A driverless truck's 288 kg battery, in a steel tray 212 mm thick, 786 mm long and 780 mm high, is rolled sideways into a bay between two upright steel plates 228 mm apart. Design the piece that keeps the tray from rocking and leads it in from either end; two sit on each plate, centred 160 and 750 mm above the tray's foot, and the tray should keep 2 to 5 mm of play in all. The bay's side walls are 778 mm apart inside. Hard braking presses the tray against one pair with 0.9 kN, and the tray's steel edge scrapes along at every change. We need 800 a year.

The bay leaves 228 - 212 = 16 mm, so a piece on each side must be 5.5 to 7 mm thick to give the play asked for. Flat bar of 25.4 x 6.35 mm leaves 3.3 mm and needs no machining on its faces. Mild steel is enough: 0.45 kN per bar only presses it against the plate behind. It welds straight on, with no screw heads for the tray to catch.

The bar is 770 mm long, 4 mm short of each wall, so it supports the tray over almost its full length. The battery may come from either side, so both ends are sawn to a ramp. Each ramp rises 6.35 mm over 11 mm, which is 30° to the plate, and pushes a crooked tray towards the middle. The bar is symmetrical, so one piece serves all four places.

The model, in CadQuery:

```python
"""Battery guide. Lies along x on its back; both ends are ramps that lead the battery in."""

import math
import cadquery as cq


def tan(degrees):
    return math.tan(math.radians(degrees))


T5 = 4.76
T6 = 6.35
HALF = 400
WALL_OUT = HALF - T6
WALL_IN = WALL_OUT - T5
GUIDE_W = 25.4
GUIDE_HALF = WALL_IN - 4
GUIDE_RAMP = 60

GUIDE_TOP = GUIDE_HALF - T6 * tan(GUIDE_RAMP)

result = (
    cq.Workplane("XZ")
    .polyline([(-GUIDE_HALF, 0), (GUIDE_HALF, 0), (GUIDE_TOP, T6), (-GUIDE_TOP, T6)])
    .close()
    .extrude(GUIDE_W / 2, both=True)
)
```
